A spreader's flow lever needs a fixed plate beside it that carries its pivot, shows the setting and holds an adjustable stop. Datum: the pivot. Angles start from the line through it parallel to the handle's stem, pointing down the stem, and open away from the stem.

- Stem: 22 mm tube, axis 35 mm from the pivot. The plate lies against its side. M6 holes cross the stem 8 mm above and 71 mm below the pivot.
- Pivot bolt: M6. The lever runs 25 mm off the plate and loads the bolt with up to 450 N.
- A finger on the lever, 4 mm thick and 10 mm long, moves at 85 mm radius from 69° (open) to 101° (shut). The plate must stop it at shut.
- The stop is a 12 mm round sleeve, read at its upper edge. It is clamped by an M6 bolt at the same radius, anywhere from 41° to 73°.
- Full flow comes 1.6° after open and no flow at 23.8°, with six steps of about 3.7° between. Lever and stop both need a scale.
- Outdoors, salt. 20,000 a year.

Finger and stop bolt share one radius, so a single curved slot serves both. It is 6.6 mm wide, centred on 85 mm radius, and runs from 41° to 102° between the centres of its round ends. Its upper end is the lever's shut stop, and its lower end lets the stop bolt reach the wide-open setting.

The two scales sit on either side of the slot, the lever's at 93 mm radius and the stop's at 77 mm, so neither hides the other. The marks are 6 x 1 mm, pressed 0.2 mm deep in the stamping tool. They cannot peel off as a label would, and they cost no extra operation. The outer edge is an arc at 98 mm, 2 mm beyond the marks.

The lever pulls 25 mm off the plate, so 450 N becomes 11 N m that tries to twist the sheet at the pivot. I use 3 mm S355 for its yield strength and let the plate cover the stem's full width where it is bolted. At the edge of the bolt's 10 mm head the stress is 3 x 11,250 / (π x 5 x 3²) = 240 MPa, and S355 yields at 355. A 2 mm sheet would be too thin: it would see 540 MPa there. The finish is zinc, which keeps thin marks legible where powder would fill them.

CAD program (FreeCAD, mm):

```python
"""Gauge plate, drawn about the lever's pivot.

X runs level toward the handle, Y up, and Z into the sheet from its marked face, which is toward the lever.
Angles here start from level, pointing to the front, so they are 42 degrees less than the brief's.
The sizes of the frame, the bell crank and the flow gate (its slide and ports) serve only to place the marks.
"""

import FreeCAD as App
import Part
from FreeCAD import Vector
from math import acos, asin, atan2, cos, degrees, dist, radians, sin, tan

M6_HOLE = 6.6
TUBE_D = 25.4
BEND_R = 60
TUBE_R = TUBE_D / 2
CRADLE_Z = 350
LEG_ANGLE = 30
UPPER_Z = 305
CRADLE_REAR = CRADLE_Z * tan(radians(LEG_ANGLE))
LEG_BEND = (CRADLE_REAR - BEND_R / tan(radians(45 - LEG_ANGLE / 2)), CRADLE_Z - BEND_R)  # its centre
UPPER_R = BEND_R - 0.5
UPPER_ANGLE = degrees(asin((UPPER_Z - LEG_BEND[1]) / UPPER_R))
UPPER_Y = LEG_BEND[0] + UPPER_R * cos(radians(UPPER_ANGLE))
STAND_D = 27
SADDLE_T = 5
STAND_Y = UPPER_Y + STAND_D + SADDLE_T
HANDLE_D = 22
STEM_ANGLE = 42
BAR_Y = 658
BAR_Z = 856
GAUGE_T, GAUGE_R, GAUGE_ARC = 3, 98, (-26, 69)
GAUGE_BOLTS, GAUGE_BASE = (160, 239), (122, 251)  # down the stem from the bar
SLOT_R, SLOT_ARC = 85, (-1, 60)
TICK_L, TICK_W, TICK_DEPTH, TICK_STEPS = 6, 1, 0.2, 6  # equal steps of the ports' opening
LEVER_SCALE_R, STOP_SCALE_R = 93, 77  # read at the lever's finger, and at the stop's upper edge
CRANK_R = 47
CRANK_ANGLE = -5
STOP_D = 12
FINGER_L = 10
BELL_Z = 345
ROD_ARM = 48
ROD_ARM_ANGLE = -136
LINK_ARM = 82
LINK_ARM_ANGLE = -94
LEDGE_H = 105
FLOOR_Z = CRADLE_Z + TUBE_R - LEDGE_H
PORT_SIDE = 28
STROKE = 40
PORT_LEAD = 2
SLIDE_T = 2
SLIDE_PLAY = 0.4
LUG_Y = 94
LUG_HOLE_H = 13
TRACK_H = SLIDE_T + SLIDE_PLAY
SLIDE_Z = FLOOR_Z - TRACK_H


def ahead(point, length, angle):
    """A (y, z) place, so far from point toward the front, rising at angle."""
    return point[0] - length * cos(radians(angle)), point[1] + length * sin(radians(angle))


def on_stem(down, off=0):
    """A (y, z) place, so far down the stem from the bar and so far above its axis."""
    return ahead(ahead((BAR_Y, BAR_Z), down, -STEM_ANGLE), off, 90 - STEM_ANGLE)


def arm_angle(centre, arm, far, rod, side):
    """The angle of an arm whose end is joined to the place far by a rod."""
    span = dist(centre, far)
    return degrees(atan2(far[1] - centre[1], centre[0] - far[0]) + side * acos((arm**2 + span**2 - rod**2) / (2 * arm * span)))


def bell_swing(travel):
    return LINK_ARM_ANGLE - arm_angle(BELL, LINK_ARM, (LUG_Y + travel, LUG[1]), LINK_L, -1)


def lever_swing(travel):
    """How far the lever is raised when the slide is so far from wide open."""
    return arm_angle(PIVOT, CRANK_R, ahead(BELL, ROD_ARM, ROD_ARM_ANGLE - bell_swing(travel)), dist(CRANK, ROD_EYE), 1) - CRANK_ANGLE


PIVOT = on_stem(168, 35)
CRANK = ahead(PIVOT, CRANK_R, CRANK_ANGLE)
LUG = (LUG_Y, SLIDE_Z + LUG_HOLE_H)
BELL = (STAND_Y, BELL_Z)
ROD_EYE, LINK_EYE = ahead(BELL, ROD_ARM, ROD_ARM_ANGLE), ahead(BELL, LINK_ARM, LINK_ARM_ANGLE)
LINK_L = dist(LINK_EYE, LUG)
SHUT = lever_swing(STROKE)
FINGER_OPEN = SLOT_ARC[1] + degrees((M6_HOLE - FINGER_L) / 2 / SLOT_R) - SHUT
RATES = [lever_swing(PORT_LEAD + k * PORT_SIDE / TICK_STEPS) for k in range(TICK_STEPS + 1)]
TICKS = [(LEVER_SCALE_R, FINGER_OPEN + a) for a in (*RATES, SHUT)] + [(STOP_SCALE_R, SLOT_ARC[0] + degrees(STOP_D / 2 / SLOT_R) + a) for a in RATES]


def from_pivot(point):
    return point[0] - PIVOT[0], point[1] - PIVOT[1]


def arc_edge(*points):
    return Part.Arc(*[Vector(x, y, 0) for x, y in points]).toShape()


def gauge_blank():
    arc = [ahead((0, 0), GAUGE_R, a) for a in (GAUGE_ARC[0], sum(GAUGE_ARC) / 2, GAUGE_ARC[1])]
    base = [from_pivot(on_stem(s, -HANDLE_D / 2)) for s in GAUGE_BASE]
    start, end = SLOT_ARC
    inner, outer = [
        [ahead((0, 0), r, a) for a in (start, (start + end) / 2, end)]
        for r in (SLOT_R - M6_HOLE / 2, SLOT_R + M6_HOLE / 2)
    ]
    start_tip = ahead(ahead((0, 0), SLOT_R, start), M6_HOLE / 2, start - 90)
    end_tip = ahead(ahead((0, 0), SLOT_R, end), M6_HOLE / 2, end + 90)

    sides = Part.makePolygon([Vector(x, y, 0) for x, y in (arc[2], *base, arc[0])])
    outline = Part.Wire([arc_edge(*arc), *sides.Edges])
    blank = Part.Face(outline).extrude(Vector(0, 0, GAUGE_T))
    corners = [e for e in blank.Edges if e.BoundBox.ZLength > GAUGE_T / 2]
    blank = blank.makeFillet(3, corners)

    slot = Part.Wire([
        arc_edge(*inner),
        arc_edge(inner[2], end_tip, outer[2]),
        arc_edge(outer[2], outer[1], outer[0]),
        arc_edge(outer[0], start_tip, inner[0]),
    ])
    blank = blank.cut(Part.Face(slot).extrude(Vector(0, 0, GAUGE_T)))
    for x, y in [(0, 0), *[from_pivot(on_stem(s)) for s in GAUGE_BOLTS]]:
        blank = blank.cut(Part.makeCylinder(M6_HOLE / 2, GAUGE_T, Vector(x, y, 0)))
    return blank


gauge = gauge_blank()
for r, a in TICKS:
    tick = Part.makeBox(TICK_L, TICK_W, TICK_DEPTH, Vector(-r - TICK_L / 2, -TICK_W / 2, 0))
    tick.rotate(Vector(0, 0, 0), Vector(0, 0, 1), -a)
    gauge = gauge.cut(tick)

result = gauge
Part.show(result)
```
